- A toy rabbit's front leg. It props up the front of the body and rocks a little with each hop.
- Datum: the lower pivot, a fixed journal 5.6 mm across.
- A second journal of the same size, 13.5 mm above, swings the leg through 12 degrees.
- On each journal the leg has 2.7 mm between a shoulder and an outer cap.
- Floor: about 33 mm below the datum with the body pitched 16 degrees nose-up; the pitch varies from 7 to 23 degrees.
- The hind foot comes to about 35 mm behind the datum, in the same plane.
- Loads: 9.4 N upward; 10 N sideways at the foot, 29.6 mm below the datum, from a child's grip.
- Fits either side of the toy. 60,000 a year.

The sideways grip sizes this leg. It bends the plate about the lower pivot with 10 × 29.6 = 296 N·mm. There the outline is 21 mm wide, of which the hole leaves about 15. At 2.4 mm thick that gives 20 MPa, half of what ABS bears. A thicker plate wouldn't fit: 2.4 mm already leaves only 0.3 mm of play under the caps.

The shoulder is therefore broad, 22 mm across, and surrounds both 5.8 mm holes. Below it the leg narrows to the foot. It stays within 12 mm behind the pivot, well clear of the hind foot.

Because the body pitches, the heel is a 5 mm radius that rolls on the floor, with a short toe ahead of it.

I injection mould it as a flat plate with the same rounded edges and chamfered holes on both faces, so it can be turned over for the other side.

The model, in build123d:

```python
"""Front leg. The same moulding on both sides."""

from math import radians, tan
from build123d import *

DRAFT = 1
PLAY = 0.2  # across a leg's pivot
LEAD_IN = 0.3
FRONT_PINS = 13.5
PLATE_T = 2.4
PLATE_EDGE_R = 0.6
JOURNAL_D = 5.6
HEEL_R = 5
FRONT_HEEL, FRONT_HEEL_ARC = (-0.3, -29.6), (-81, 57)
FRONT_BACK = [(7.3, -24), (9.5, -16), (10.9, -7), (11.2, 2), (9.8, 10.5), (5.8, 15.9), (-0.5, 18), (-7, 15.7), (-10.6, 10.5),
              (-11.2, 5), (-10, -1), (-7.6, -6.5), (-6, -13), (-5.5, -19), (-6, -24), (-6.4, -27.4)]
FRONT_TOE, FRONT_TOE_R = [(-16.2, -28.9), (-16.7, -37.2)], 3.4
LEG_CORNER_R = 1


def boss(diameter, start, end, draft=DRAFT):
    """A round boss or core pin on the Z axis, of that diameter at start, that tapers toward end."""
    tip = diameter / 2 - abs(end - start) * tan(radians(draft))
    return Solid.make_cone(diameter / 2, tip, abs(end - start), Plane((0, 0, start), z_dir=(0, 0, end - start)))


def bore(diameter, mouth, end, lead_in=LEAD_IN, draft=0):
    """A hole on the Z axis with a chamfered mouth."""
    place = Plane((0, 0, mouth), z_dir=(0, 0, end - mouth))
    hole = boss(diameter, mouth, end, draft) if draft else Solid.make_cylinder(diameter / 2, abs(end - mouth), place)
    return hole + Solid.make_cone(diameter / 2 + lead_in, diameter / 2 - lead_in, 2 * lead_in, place)


def corners_near(sketch, points):
    return [sketch.vertices().sort_by_distance((*point, 0))[0] for point in points]


def round_faces(plate, radius):
    """The edges round both faces of a flat plate."""
    faces = plate.faces().filter_by(Plane.XY).sort_by(Axis.Z)
    fillet([*faces[0].outer_wire().edges(), *faces[-1].outer_wire().edges()], radius)


with BuildPart() as leg:
    with BuildSketch() as outline:
        with BuildLine():
            heel = CenterArc(FRONT_HEEL, HEEL_R, *FRONT_HEEL_ARC)
            Spline(heel @ 1, *FRONT_BACK, tangents=(heel % 1, (0, -1)))
            Polyline(FRONT_BACK[-1], *FRONT_TOE)
            TangentArc(heel @ 0, FRONT_TOE[-1], tangent=-(heel % 0))
        make_face()
        fillet(corners_near(outline, FRONT_TOE), FRONT_TOE_R)
        fillet(corners_near(outline, [FRONT_BACK[-1]]), LEG_CORNER_R)
    extrude(amount=PLATE_T)
    round_faces(leg, PLATE_EDGE_R)
    with Locations((0, 0), (0, FRONT_PINS)):
        add([bore(JOURNAL_D + PLAY, mouth, PLATE_T / 2) for mouth in (0, PLATE_T)], mode=Mode.SUBTRACT)

result = leg.part
```
